Two tall PVC doors close a process module, and meet a bar at head and foot. Depths count from the cabinet's face, widths from the middle. The doors' backs are at 8 mm, and a foam strip, 6 wide and 3 thick, should be squeezed to 2 there. The steel rail that carries the bar runs from 10 to 50 mm; a door's edge lies 13 mm from it at the foot and 3 at the head. Latches grip at 50 mm. The hinge axes are 557 mm out and 20 deep; at 90° a flat on each hinge block, 12 mm from the axis, should stop against the bar between 35 and 50 mm. Allow for 50 N at an open door's edge, 556 mm from its axis. Acid may drip here. We need 48 a year.

One solid bar can do three jobs: seal face, latch keeper and door stop. It is PVC, 40 × 20, sawn to 1090 and bonded to the rail. Being solid, it has no hollow in which a spill could stand.

The 40 mm depth runs from 10 to 50 mm. Its front leaves 2 mm for the foam, and its back is where the latch grips. The 20 mm height covers the 13 mm gap at the foot and the 6 mm strip, with 1 to spare.

The length sets the opening angle: 2 × (557 − 12) = 1090 puts each end against the hinge block's flat at 90°. A push of 50 N there becomes 50 × 556 / 22.5 = 1240 N, shared by head and foot. The foot's contact is the smaller, 15 × 7 mm, and sees 6 MPa, which PVC bears easily.

CAD program (CadQuery, mm):

```python
"""Door stop. A solid bar, in which no spill can stand: the door shuts on its front, the latch grips its back.
x runs from front to back, and its 0 lies 30 mm behind the cabinet's face; y stands off the rail; z runs along the bar from one end."""

import cadquery as cq

SEAM = 2
TUBE = 40
DOOR = (616, 1874)
DOOR_T = 8
HINGE_IN = 60
HINGE_Y = 20
DOOR_STOP_H = 20
DOOR_STOP_W = 2 * (DOOR[0] + SEAM / 2 - HINGE_IN - HINGE_Y + DOOR_T)

result = cq.Workplane("XY").box(TUBE, DOOR_STOP_H, DOOR_STOP_W, centered=(True, False, False))
```
